We need the pressure tube of a 40 mm bore air cylinder, 10,000 a year. Take its front end as datum.

- End caps bear on both ends, 0 and 91 mm. Their spigots are 39.94 mm across and 5 mm long, each with an O-ring centred 2.7 mm in.
- Four M6 screws at each end, on a 38 mm square about the bore, reach 15 mm in and pull with 2.9 kN each.
- The piston's lip seals measure 40.8 mm free and run at up to 1 m/s. They go in from the end.
- Two 5 mm drop-in switches sit along one side. They need a 5.2 mm mouth, 6.4 mm inside and 5 mm depth.
- A label 32 x 18 mm goes on another side.

Pressure is 10 bar, 15 bar at proof, from -20 to +80 °C. Stay inside the caps' 54 mm square.

The section is the same from end to end, and it has to carry slots and screws as well as pressure. That suits an extrusion in 6063-T6, sawn, bored and anodised for wear.

A round core of 44.4 mm leaves a 2.2 mm wall: 1.5 x 20 / 2.2 = 14 MPa at proof. Four lobes on the diagonals hold the screws. Each is 10 mm wide, so 2 mm of metal stands on either side of an M6 thread. The screw channels are extruded at 4.2 mm, which guides the 5 mm drill. Threads run 17 mm deep for the 15 mm needed.

The switch side is filled flat, and 2.6 mm remains between slot and bore. The other three sides stay round between the lobes, with room for the label.

A 20° lead-in, 1.5 mm long, opens each end to 41.1 mm. The 40.8 mm lips enter it without catching, and it ends before the O-ring's place. The outside measures 53.2 mm.

The part in CadQuery (millimetres):

```python
"""Barrel."""

from math import hypot, radians, sqrt, tan
import cadquery as cq

BORE = 40
STROKE = 50
BODY_L = 105 + STROKE  # between the mounting faces
SCREW_PITCH = 38  # ISO 15552 mounting square
CAP_L = 32
BARREL_L = BODY_L - 2 * CAP_L
LEAD = 0.4  # usual lead-in chamfer
BARREL_CORE_D = 44.4
BARREL_TIP_R = 7.6  # lobe tips, about the screws
BARREL_LOBE_W = 10
BARREL_ROOT_R = 0.6
BARREL_EDGE_R = 1.5
BARREL_TOP = SCREW_PITCH / 2 + BARREL_TIP_R
SLOT_X = 9.6  # T-slots for 5 mm drop-in switches
SLOT_MOUTH = 5.2
SLOT_W = 6.4
SLOT_LIP = 1.2
SLOT_DEPTH = 5
SLOT_R = 0.4
FLUTE_X = 16.8
FLUTE_W = 3
FLUTE_DEPTH = 2.6
BORE_LEAD_L = 1.5  # lead-in for the seals
BORE_LEAD_ANGLE = 20
BARREL_THREAD_L, BARREL_CORE_L = 17, 20
CHANNEL_D = 4.2  # screw channels as extruded
SCREW_D = 6
SCREW_CORE_D = 5


def half_section(*corners):
    """The face (radius, z) that a turned shape is revolved from."""
    return cq.Workplane("XZ").polyline(corners).close()


def lobed_body(core_d, tip_r, lobe_w, root_r, edge_r, length):
    """A round core with four lobes on the diagonals, filled flat on the switch side, +Y."""
    side = SCREW_PITCH + 2 * tip_r
    apex = lobe_w / sqrt(2)
    body = cq.Workplane("XY").rect(side, side).extrude(length).edges("|Z").fillet(tip_r)
    wedge = (
        cq.Workplane("XY")
        .polyline([(apex, 0), (apex + side, -side), (apex + side, side)])
        .close()
        .extrude(length)
    )
    for angle in (180, 270, 360):
        body = body.cut(wedge.rotate((0, 0, 0), (0, 0, 1), angle))
    core = cq.Workplane("XY").transformed(rotate=(0, 0, 90)).circle(core_d / 2).extrude(length)

    def is_root(edge):
        c = edge.Center()
        return abs(hypot(c.x, c.y) - core_d / 2) < 0.01

    def is_flank_end(edge):
        c = edge.Center()
        return abs(abs(abs(c.x) - abs(c.y)) - apex) < 0.01 and hypot(c.x, c.y) > side / 2

    body = body.union(core)
    body = body.edges("|Z").filter(is_root).fillet(root_r)
    return body.edges("|Z").filter(is_flank_end).fillet(edge_r)


def barrel_body():
    """The extruded section: lobes, two switch slots and a flute beside each."""
    slot_mouths = (
        cq.Workplane("XY")
        .pushPoints([(-SLOT_X, BARREL_TOP), (SLOT_X, BARREL_TOP)])
        .rect(SLOT_MOUTH, 2 * SLOT_DEPTH - 1)
        .extrude(BARREL_L)
    )
    slot_y = BARREL_TOP - (SLOT_LIP + SLOT_DEPTH) / 2
    slots = (
        cq.Workplane("XY")
        .pushPoints([(-SLOT_X, slot_y), (SLOT_X, slot_y)])
        .rect(SLOT_W, SLOT_DEPTH - SLOT_LIP)
        .extrude(BARREL_L)
        .edges("|Z")
        .fillet(SLOT_R)
    )
    flutes = (
        cq.Workplane("XY")
        .pushPoints([(-FLUTE_X, BARREL_TOP), (FLUTE_X, BARREL_TOP)])
        .slot2D(2 * FLUTE_DEPTH, FLUTE_W, 90)
        .extrude(BARREL_L)
    )
    return (
        lobed_body(BARREL_CORE_D, BARREL_TIP_R, BARREL_LOBE_W, BARREL_ROOT_R, BARREL_EDGE_R, BARREL_L)
        .cut(slot_mouths)
        .cut(slots)
        .cut(flutes)
        .edges("|Z")
        .edges(">Y")
        .filter(lambda e: abs(e.Center().x) < SCREW_PITCH / 2 - 0.1)
        .fillet(SLOT_R)
    )


lead_r = BORE / 2 + BORE_LEAD_L * tan(radians(BORE_LEAD_ANGLE))
bore = half_section(
    (0, 0), (lead_r, 0), (BORE / 2, BORE_LEAD_L), (BORE / 2, BARREL_L - BORE_LEAD_L),
    (lead_r, BARREL_L), (0, BARREL_L),
).revolve(360, (0, 0, 0), (0, 1, 0))

barrel = barrel_body().cut(bore)
for end in ("<Z", ">Z"):
    barrel = (
        barrel.faces(end)
        .workplane(origin=(0, 0, 0))
        .rarray(SCREW_PITCH, SCREW_PITCH, 2, 2)
        .hole(CHANNEL_D)
        .rarray(SCREW_PITCH, SCREW_PITCH, 2, 2)
        .hole(SCREW_CORE_D, BARREL_CORE_L)
        .rarray(SCREW_PITCH, SCREW_PITCH, 2, 2)
        .cskHole(SCREW_D, SCREW_D + 2 * LEAD, 90, BARREL_THREAD_L)
    )

result = barrel
```
